When a target drone ends its flight, this lid must leave the parachute bay completely and at once. Until then it is part of the fuselage's back.

Datum: front edge of the opening, on the centre line; heights from the flat sill on which the lid rests.

- The opening is 392 mm long. It is 269 mm wide in front and 248 mm at the rear.
- The outer surface stands 72 mm above the sill in front and 63 mm at the rear, arched across.
- A latch fitting, 52 × 28 mm, is bonded inside, centred 19 mm aft. A tongue fitting, 44 × 36 mm, is bonded inside at the rear edge. Both are shaped to a surface 2.6 mm inside the outer one.
- The latch holds against 75 N from spring and suction.
- The lid may be lost or broken on landing, so it must be cheap.
- Sun to 60 °C, rain.
- 200 a year, plus spares.

Nothing may hold this lid once its latch opens, so it has no hinge and no screw. It is a plain arched shell with two fittings bonded inside.

ABS, vacuum-formed and routed to outline, suits a part that is sometimes lost. The 2.5 mm wall leaves 0.1 mm for glue over the fittings. The arch, about 70 mm high across 267 mm, stiffens the shell without ribs, which could also catch on the canopy.

The lid is 390 mm long, which leaves 1.2 mm at each end. Each side has about 0.9 mm. The end gaps are wider because the lid tips about its rear edge as it opens. Its corners are rounded. The two long lower edges are cut flat, so it sits on the sill along both sides.

CAD program (CadQuery, mm):

```python
"""Parachute lid, drawn in the aircraft's frame: x forward from the nose face, y to the left, z up from the seam of the fuselage's shells.
The brief's datum, the front edge of the opening at the sill's height, lies at x = -333.8, y = 0, z = 72."""

import math
import cadquery as cq

BOND = 0.1
HULL = [(-2125, 33, 33, 43), (-1800, 49, 57, 60), (-1400, 77, 87, 72), (-1050, 111, 114, 78), (-800, 137, 131, 82),
        (-500, 151, 143, 85), (-250, 149, 143, 77), (-62, 140, 139, 65), (0, 134, 135, 60)]
FULLNESS = 2.25  # superellipse power above the seam
LEAN = 0.035  # draft at the seam
WALL = 2.5
FRONT, REAR, SILL, CORNER = -335, -725, 72, 10.5
X = cq.Vector(1, 0, 0)


def smooth(rows, x):
    """The row at x on a smooth curve through the given rows."""
    k = max(0, min(len(rows) - 2, sum(r[0] <= x for r in rows) - 1))
    a, b = rows[k:k + 2]
    h = b[0] - a[0]
    t = (x - a[0]) / h

    def slope(j, i):
        p, q = rows[max(j - 1, 0)], rows[min(j + 1, len(rows) - 1)]
        return (q[i] - p[i]) / (q[0] - p[0])

    return [(1 + 2 * t) * (1 - t) ** 2 * a[i] + t * (1 - t) ** 2 * h * slope(k, i) + t * t * (3 - 2 * t) * b[i] + t * t * (t - 1) * h * slope(k + 1, i)
            for i in range(1, len(a))]


def steps(a, b, count):
    return [a + (b - a) * k / (count - 1) for k in range(count)]


def curve(points, start, end):
    ways = [start.normalized() * (points[1] - points[0]).Length, end.normalized() * (points[-1] - points[-2]).Length]
    return cq.Edge.makeSpline(points, tangents=ways, parameters=[float(k) for k in range(len(points))], scale=False)


def arch(row, inset=0, x=0):
    """The upper half of a section from the left seam to the right one."""
    w, h = row[:2]

    def at(a):
        c, s = math.cos(a), abs(math.sin(a))
        r = (abs(c) ** FULLNESS + s ** FULLNESS) ** (-1 / FULLNESS)
        return cq.Vector(x, (w - LEAN * h * r * s) * r * c, h * r * s)

    inner = [at(a) + X.cross(at(a + 0.001) - at(a - 0.001)).normalized() * inset for a in steps(0, math.pi, 21)[1:-1]]
    return curve([cq.Vector(x, w - inset, 0), *inner, cq.Vector(x, inset - w, 0)], cq.Vector(0, -LEAN, 1), cq.Vector(0, -LEAN, -1))


def half_width(x, z):
    w, crown, _ = smooth(HULL, x)
    return (w - LEAN * z) * max(1 - (z / crown) ** FULLNESS, 0) ** (1 / FULLNESS)


def stations(rear, front):
    return steps(rear, front, max(5, round((front - rear) / 50)))


def half_skin(rear, front):
    sections = []
    for x in stations(rear, front):
        outer, inner = (arch(smooth(HULL, x), inset, x) for inset in (0, WALL))
        sections.append(cq.Wire.assembleEdges([
            outer,
            cq.Edge.makeLine(outer.endPoint(), inner.endPoint()),
            inner,
            cq.Edge.makeLine(inner.startPoint(), outer.startPoint()),
        ]))
    return cq.Workplane(obj=cq.Solid.makeLoft(sections))


def hatch_block(side_gap):
    left = [(x, half_width(x, SILL) + side_gap) for x in steps(REAR, FRONT, 5)]
    right = [(x, -y) for x, y in reversed(left)]
    return (
        cq.Workplane("XY", origin=(0, 0, SILL + BOND))
        .moveTo(*left[0])
        .spline(left[1:], includeCurrent=True)
        .lineTo(*right[0])
        .spline(right[1:], includeCurrent=True)
        .close()
        .extrude(100)
        .edges("|Z")
        .fillet(CORNER + 1)
    )


result = hatch_block(0.3).intersect(half_skin(REAR - 20, FRONT + 20))
```
